Pulling a cable must turn the release spindle of a motor brake by 20 degrees, and this part joins the two. From the spindle's axis as datum: its end is a 5.5 mm square, 2.8 mm long, followed by an M5 stud, and the cable's M5 anchor bolt moves 17 mm at right angles to the arm. The pull is about 60 N. A cable gland 22 mm across stands 26 mm from the axis, on the side away from the cable. The brake's own springs turn everything back. The carrier has two brakes, which turn opposite ways, so 200 are needed a year, in damp air under a deck.

Seventeen millimetres of cable for 20 degrees fixes the arm: 17 / sin 20 is just under 50 mm, so the anchor's hole sits at 50 mm. The piece is a flat strip, 16 mm wide with round ends, laser cut from 3 mm S235, tumbled and zinc plated.

At 3 mm it stands 0.2 mm proud of the spindle's square, so a nut on the stud clamps the lever and doesn't bottom on the square. The square hole is 5.7 mm. The cable puts 60 N x 50 mm = 3 N m on that section, about 25 MPa. The round end reaches 8 mm past the axis and leaves 7 mm to the gland. The shape is symmetrical, so the same piece serves both directions.

CAD program (build123d, mm):

```python
"""Release lever."""

from build123d import *

CLEAR = {3: 3.4, 4: 4.5, 5: 5.5, 6: 6.6, 8: 9, 10: 11, 12: 13.5}  # ISO 273, medium
RELEASE_SQUARE = 5.5
RELEASE_L = 50
RELEASE_W = 16
RELEASE_T = 3

with BuildPart() as p:
    with BuildSketch():
        with Locations((0, RELEASE_L / 2)):
            SlotCenterToCenter(RELEASE_L, RELEASE_W, rotation=90)
        Rectangle(RELEASE_SQUARE + 0.2, RELEASE_SQUARE + 0.2, mode=Mode.SUBTRACT)
        with Locations((0, RELEASE_L)):
            Circle(CLEAR[5] / 2, mode=Mode.SUBTRACT)
    extrude(amount=RELEASE_T)

result = p.part
```
